This is the left drive tyre of a 71 g cat toy car. It must grip smooth floors, cushion knocks to furniture and come off its hub for washing.

The axle runs 18 mm above the floor. All heights count outward along the axle from a plane 1 mm clear of the car's side; the tyre may not cross that plane.

The hub offers:
- a rim 28 mm across, from 2.3 to 3.8 mm, with four notches 2.4 mm wide cut in to 12.7 mm radius, midway between ribs;
- a 25.2 mm seat on the car's side of the rim;
- eight ribs whose crests follow a dome through radius 11 at 7.2 mm and 6.7 at 9.3;
- a central column 13.4 mm across, whose visible cap starts at 11.9 mm.

A pinned wheel may see 100 mN m, and a pounce 50 N. We need 200,000 a year.

Grip on smooth floors and a stretch over the rim both call for a soft rubber. Silicone of 50 Shore A, compression moulded, gives both and washes clean.

The tread reaches its full 18 mm radius only 3.3 mm from the inner face, then the outside curves in a dome to the hub's cap. Keeping the contact close to the car keeps the bending of the axle low.

The inner edge has a radius of 12.6 mm and must pass the 14 mm rim, a stretch of 11 %. It then closes behind the rim. The lining follows the hub's ribs, which hold the dome up.

Friction alone need not carry the torque: four keys, 2.4 mm wide, fill the rim's notches. At 100 mN m and about 13.3 mm radius they share 7.5 N.

Twenty slanted flutes, at most 0.4 mm deep, run out before the cap and the tread's edge.

The model, in CadQuery:

```python
"""Left tyre."""

import math
import cadquery as cq

GAP = 0.1  # the keys end so far outside the heel's radius, on the floor of the hub's notches
WHEEL_R = 18
WHEEL_W = 12.5
CAP_R, CAP_RISE = 6.7, 0.6
TREAD_R, TREAD_Z, HEEL_R = 2.1, 3.3, 12.6
TREAD_END = 37  # angle at which the tread runs into the dome
FLUTES, FLUTE_R = 20, 2.6
FLUTE_WAY = [(9.6, 0, -0.15), (14.2, 12, 0.4), (17.6, 27, -0.1)]  # radius, angle, depth
BEAD_R, BEAD_Z, BEAD_T = 14, 2.3, 1.5  # the hub's rim inside the tyre
TYRE_LINING = [(11, 7.2), (CAP_R, 9.3)]
HUB_RIBS = 8
HUB_KEYS = 4
KEY_W = 2.4


def polar(radius, angle, about=(0, 0)):
    return about[0] + radius * math.cos(math.radians(angle)), about[1] + radius * math.sin(math.radians(angle))


def dome_arc():
    """Radius and centre of the arc that leaves the tread smoothly and ends at the cap."""
    start = polar(TREAD_R, TREAD_END, (WHEEL_R - TREAD_R, TREAD_Z))
    ux, uz = polar(1, TREAD_END)
    dx, dz = CAP_R - start[0], WHEEL_W - CAP_RISE - start[1]
    radius = -(dx**2 + dz**2) / (2 * (dx * ux + dz * uz))
    return radius, polar(-radius, TREAD_END, start)


def tyre_body():
    """The tyre's outside, from its heel to the cap, closed along the inside."""
    centre = (WHEEL_R - TREAD_R, TREAD_Z)
    return (
        cq.Workplane("XZ")
        .moveTo(HEEL_R, 0)
        .lineTo(*polar(TREAD_R, -70, centre))
        .threePointArc((WHEEL_R, TREAD_Z), polar(TREAD_R, TREAD_END, centre))
        .tangentArcPoint((CAP_R, WHEEL_W - CAP_RISE), relative=False)
        .lineTo(*TYRE_LINING[1])
        .lineTo(CAP_R, BEAD_Z + 1)
        .lineTo(HEEL_R, BEAD_Z + 1)
        .close()
        .revolve(360, (0, 0), (0, 1))
    )


def tyre_lining():
    """The room inside the tyre, down to the hub's rim."""
    return (
        cq.Workplane("XZ")
        .moveTo(BEAD_R, BEAD_Z + BEAD_T)
        .threePointArc(*TYRE_LINING)
        .lineTo(0, TYRE_LINING[1][1])
        .lineTo(0, BEAD_Z)
        .lineTo(BEAD_R, BEAD_Z)
        .close()
        .revolve(360, (0, 0), (0, 1))
    )


def make_flute():
    dome_r, dome_centre = dome_arc()
    way = []
    for radius, angle, depth in FLUTE_WAY:
        slope = math.degrees(math.acos((radius - dome_centre[0]) / dome_r))
        r, z = polar(dome_r + FLUTE_R - depth, slope, dome_centre)
        way.append(cq.Vector(*polar(r, angle), z))
    arc = cq.Edge.makeThreePointArc(*way)
    start = cq.Plane(origin=way[0], normal=arc.tangentAt(0))
    return cq.Workplane(start).circle(FLUTE_R).sweep(cq.Wire.assembleEdges([arc]))


def make_left_tyre():
    # keys in the notches of the hub
    keys = (
        cq.Workplane("XY", origin=(0, 0, BEAD_Z))
        .polarArray(BEAD_R, 180 / HUB_RIBS, 360, HUB_KEYS)
        .rect(2 * (BEAD_R - HEEL_R - GAP), KEY_W)
        .extrude(BEAD_T)
    )
    tyre = tyre_body().cut(tyre_lining()).union(keys)
    flute = make_flute()
    for i in range(FLUTES):
        tyre = tyre.cut(flute.rotate((0, 0, 0), (0, 0, 1), i * 360 / FLUTES))
    return tyre


result = make_left_tyre()
```
